This shaft turns a model tractor's steering through ±60° with up to 0.8 N m, in dust, and 1,500 are needed a year. By height above the case's bottom, it turns a potentiometer's 2 mm D hole (flat 0.6 mm from the axis) from 17.9 to 21, runs in a 2 × 6 × 2.5 mm bearing from 21.9 and a 6 × 10 × 2.5 mm one from 31.25, passes a 5.15 mm hole that ends at 34.6, and above that takes a 25-tooth, 5 mm horn with an M3 screw, whose rod pulls 53 N. A 9-tooth pinion drives it from 6.4 mm away (module 0.4, 25°, profile shift +0.55, teeth from 27.9 to 31.1) inside a 10 mm bore, and two stop faces, level with the axis at 90° either side of neutral, stand from 25 to 27.9 outside a radius of 3.15 mm and must halt it at 70°.

Wheel and shaft are one piece, so no joint has to carry 0.8 N m. I turn it from 16MnCr5, hob the teeth and case-harden the wheel.

The centre distance gives 32 - 9 = 23 teeth. With a shift of -0.55 the wheel is 9.6 mm across and clears its bore by 0.2 mm. Its 3 mm face lies within the pinion's teeth.

The journals step down both ways from the wheel, so each bearing slides on from its own end: 6 mm above, 2 mm below. Shoulders of 6.8 and 2.8 mm bear on the inner rings only. The lower end is 1.9 mm with a flat for the potentiometer.

Under the wheel, a lug of 3.8 mm radius spans 20° each side of neutral, so its edge meets a stop after 70°.

The neck is 5 mm, and above it a 3.2 mm long serration is rolled. At its 4.45 mm root, round the M3 thread, stall torque makes about 58 MPa of shear.

The part in build123d (millimetres):

```python
"""Output shaft. Origin: the underside of the wheel."""

from math import acos, cos, pi, radians, sin, tan
from typing import NamedTuple
from build123d import *

LEAD_IN = 0.2
Z_MOTOR_FACE = 22.3
MOTOR_SHAFT_L = 2.3


class Gear(NamedTuple):
    module: float
    teeth: int
    shift: float
    addendum: float = 1
    thinning: float = 0.01
    pressure_angle: float = 20

    @property
    def tip_d(self):
        return self.module * (self.teeth + 2 * self.addendum + 2 * self.shift)

    @property
    def root_d(self):
        return self.module * (self.teeth - 2.5 + 2 * self.shift)


CLOSE_THINNING, FIRST_WHEEL_THINNING = 0.008, 0.025
PINIONS = [Gear(0.3, 7, 0.5, 0.85), Gear(0.3, 9, 0.7, 0.8), Gear(0.3, 10, 0.7, 0.8),
           Gear(0.3, 10, 0.7, 0.8, CLOSE_THINNING), Gear(0.4, 9, 0.55, 0.85, CLOSE_THINNING, 25)]
WHEELS = {n + 1: PINIONS[n]._replace(teeth=teeth, shift=-PINIONS[n].shift, addendum=addendum)
          for n, (teeth, addendum) in enumerate(((22, 0.95), (32, 1), (31, 1), (31, 1), (23, 1.05)))}
WHEELS[1] = WHEELS[1]._replace(thinning=FIRST_WHEEL_THINNING)
WHEEL_FACE, WHEEL_GAP, Z_FIRST_WHEEL, MOTOR_PINION_L = {1: 0.9, 2: 0.55, 3: 0.75, 4: 1.6, 5: 3}, 0.2, 23.5, 1.4
Z_GEAR = [Z_MOTOR_FACE + MOTOR_SHAFT_L - MOTOR_PINION_L,
          *(Z_FIRST_WHEEL + sum(WHEEL_FACE[k] + WHEEL_GAP for k in range(1, n)) for n in WHEEL_FACE)]
SPLINE_TEETH, SPLINE_D, SPLINE_ROOT_D, SPLINE_LAND, SPLINE_L, Z_SHAFT_END = 25, 4.95, 4.45, 0.05, 3.2, 38.1
Z_SPLINE = Z_SHAFT_END - SPLINE_L
UPPER_BEARING = (6, 10, 2.5)
Z_UPPER_BEARING = 31.25
LOWER_BEARING = (2, 6, 2.5)
Z_LOWER_BEARING = 21.9
Z_NECK, Z_HUB = Z_UPPER_BEARING + UPPER_BEARING[2], Z_LOWER_BEARING + LOWER_BEARING[2]
NECK_D = 5
SHOULDER_D = 6.8
HUB_D = 2.8
TANG_D, TANG_FLAT, Z_TANG = 1.9, 0.6, 18
STOP_LUG_R, STOP_LUG_H, STOP_LUG_HALF, STOP_LUG_ROOT_R = 3.8, 2.9, 20, 1.55  # meets the stops at 70 deg each way
HORN_SCREW_D = 3
HORN_TAP_DEPTH, HORN_DRILL_D, HORN_DRILL_DEPTH = 6, 2.5, 7.2
ON_BASE = (Align.CENTER, Align.CENTER, Align.MIN)


def polar(r, angle):
    return r * cos(angle), r * sin(angle)


def circle_at(part, x, z, diameter):
    """The circular edges of that diameter about (x, 0, z)."""
    return [edge for edge in part.edges().filter_by(GeomType.CIRCLE)
            if abs(edge.radius - diameter / 2) < 0.005 and (edge.arc_center - Vector(x, 0, z)).length < 0.005]


def half_tooth(gear, r):
    """Half the angle that an involute tooth spans at radius r."""
    alpha = radians(gear.pressure_angle)
    pitch_d = gear.module * gear.teeth
    thickness = gear.module * (pi / 2 + 2 * gear.shift * tan(alpha)) - gear.thinning
    phi = acos(min(1, pitch_d / 2 * cos(alpha) / r))
    return thickness / pitch_d + tan(alpha) - alpha - tan(phi) + phi


def gear_sketch(gear):
    """The toothed outline, with a tooth on +X."""
    root, tip, step = gear.root_d / 2, gear.tip_d / 2, 2 * pi / gear.teeth
    foot = max(root, gear.module * gear.teeth / 2 * cos(radians(gear.pressure_angle)))
    flank = [(r, half_tooth(gear, r)) for r in (foot + (tip - foot) * share for share in (0, 0.12, 0.33, 0.66, 1))]
    at_foot, at_tip = flank[0][1], flank[-1][1]
    with BuildLine(mode=Mode.PRIVATE) as tooth:
        for side in (-1, 1):
            for stretch in (flank[:3], flank[2:]):
                ThreePointArc(*(polar(r, side * half) for r, half in stretch))
            if foot > root:
                Line(polar(root, side * at_foot), polar(foot, side * at_foot))
        ThreePointArc(polar(tip, -at_tip), (tip, 0), polar(tip, at_tip))
        ThreePointArc(polar(root, at_foot), polar(root, step / 2), polar(root, step - at_foot))
    with BuildSketch(mode=Mode.PRIVATE) as outline:
        make_face([edge.rotate(Axis.Z, 360 * k / gear.teeth) for k in range(gear.teeth) for edge in tooth.edges()])
    return outline.sketch


def serration_sketch():
    """The spline's section: straight flanks between narrow lands, with a tooth on +X."""
    step, crest, root = 2 * pi / SPLINE_TEETH, SPLINE_LAND / SPLINE_D, SPLINE_LAND / SPLINE_ROOT_D
    tooth = [(SPLINE_D, -crest), (SPLINE_D, crest), (SPLINE_ROOT_D, step / 2 - root), (SPLINE_ROOT_D, step / 2 + root)]
    with BuildSketch(mode=Mode.PRIVATE) as section:
        Polygon(*(polar(d / 2, k * step + angle) for k in range(SPLINE_TEETH) for d, angle in tooth), align=None)
    return section.sketch


def level(z):
    return Plane.XY.offset(z - Z_GEAR[5])

with BuildPart() as shaft:
    with BuildSketch():
        add(gear_sketch(WHEELS[5]))
    extrude(amount=WHEEL_FACE[5])
    for diameter, z0, z1 in ((TANG_D, Z_TANG, Z_LOWER_BEARING), (LOWER_BEARING[0], Z_LOWER_BEARING, Z_HUB), (HUB_D, Z_HUB, Z_GEAR[5]),
                             (SHOULDER_D, Z_GEAR[5], Z_UPPER_BEARING), (UPPER_BEARING[0], Z_UPPER_BEARING, Z_NECK), (NECK_D, Z_NECK, Z_SPLINE)):
        with Locations(level(z0)):
            Cylinder(diameter / 2, z1 - z0, align=ON_BASE)
    chamfer(shaft.edges().group_by(Axis.Z)[0], LEAD_IN)
    chamfer(circle_at(shaft, 0, Z_NECK - Z_GEAR[5], UPPER_BEARING[0]), LEAD_IN)
    # Spline, with a lead-in for the horn
    with BuildSketch(level(Z_SPLINE)):
        add(serration_sketch())
    extrude(amount=SPLINE_L)
    with BuildSketch(Plane.XZ.shift_origin((0, 0, Z_SHAFT_END - Z_GEAR[5]))):
        Polygon((NECK_D / 2 - LEAD_IN, 0), (NECK_D / 2, -LEAD_IN), (NECK_D / 2, 0), align=None)
    revolve(axis=Axis.Z, mode=Mode.SUBTRACT)
    # Lug that meets the travel stops
    with BuildSketch() as lug:
        Polygon((0, 0), *(polar(2 * STOP_LUG_R, radians(side * STOP_LUG_HALF)) for side in (-1, 1)), align=None)
        Circle(STOP_LUG_R, mode=Mode.INTERSECT)
        Circle(HUB_D / 2)
        fillet([v for v in lug.vertices() if abs(v.Y) > 0.1 and v.X < HUB_D / 2], STOP_LUG_ROOT_R)
    extrude(amount=-STOP_LUG_H)
    # Flat that turns the potentiometer
    with Locations(level(Z_TANG) * Pos(TANG_FLAT + TANG_D / 2, 0)):
        Box(TANG_D, TANG_D, Z_LOWER_BEARING - Z_TANG, align=ON_BASE, mode=Mode.SUBTRACT)
    with Locations(level(Z_SHAFT_END)):
        Hole(HORN_SCREW_D / 2, HORN_TAP_DEPTH)
        Hole(HORN_DRILL_D / 2, HORN_DRILL_DEPTH)

result = shaft.part
```
